Design the fixed axle for a chain pulley in a lift mast. Two go into each truck, so 600 a year.

The pulley turns on a pressed-in composite bush, 35 mm bore and 30 mm long, that runs dry. Measured from the pulley's middle, a 12 mm support plate stands on each side from 16 to 28 mm, with a 35.6 mm hole. A set screw in each plate stops the axle from turning, but doesn't hold it endways. On one side a hydraulic plunger passes 52 mm from the middle.

The pulley's load is 15 kN with a full pallet and 20 kN at the relief valve's pressure. It turns slowly and often. Our fitters must be able to take the axle out in the truck, with the plates welded in place.

A dry bush lasts only on a hard, smooth shaft. Chromed and ground 35 mm bar is sold with that surface, so I leave the diameter alone and only turn the ends. Grinding and hardening our own pins would add two steps for the same result.

Strength isn't the limit. With the supports' middles 44 mm apart and the load spread over the bush, 20 kN bends the pin with 145 N m, or 34 MPa. The bush sees 20,000 / (35 x 30) = 19 MPa.

A circlip at each end holds it. The 1.6 mm grooves start 28.5 mm from the middle, half a millimetre outside the plates, and are 33 mm in diameter. Beyond them 3.4 mm of bar backs the clips. That makes the pin 67 mm long, well clear of the plunger. Chamfers of 1 mm lead it through plates and bush. With the clip on the plunger's side off and the set screws loosened, it slides out away from the plunger. Taking off only the other clip doesn't free it: that way the pin meets the plunger after about 19 mm.

The part in build123d (millimetres):

```python
"""Pulley pin."""

from build123d import *

SIDES = (1, -1)
LEAD_IN = 0.5
PULLEY_W = 30
HANGER_T = 12
HANGER_GAP = PULLEY_W + 2
PIN_D = 35
CLIP_GROOVE = 33
CLIP_SLOT = 1.6
PIN_END = 5
PIN_GRIP = HANGER_GAP / 2 + HANGER_T + 0.5


def half_section(*points):
    """The sketch of a turned piece: (diameter, height) round its half section."""
    with BuildSketch(Plane.XZ) as section:
        Polygon(*[(d / 2, z) for d, z in points], align=None)
    return section.sketch


def plain_pin(diameter, length, stock=0):
    """A chamfered pin, with that much on each side for grinding."""
    with BuildPart() as pin:
        Cylinder(diameter / 2 + stock, length)
        chamfer(pin.edges().filter_by(GeomType.CIRCLE), 2 * LEAD_IN + stock)
    return pin.part


near, far = PIN_GRIP, PIN_GRIP + CLIP_SLOT
with BuildPart() as pin:
    add(plain_pin(PIN_D, 2 * (PIN_GRIP + PIN_END)))
    for s in SIDES:
        revolve(half_section((CLIP_GROOVE, s * near), (PIN_D + 2, s * near), (PIN_D + 2, s * far), (CLIP_GROOVE, s * far)), Axis.Z, mode=Mode.SUBTRACT)

result = pin.part
```
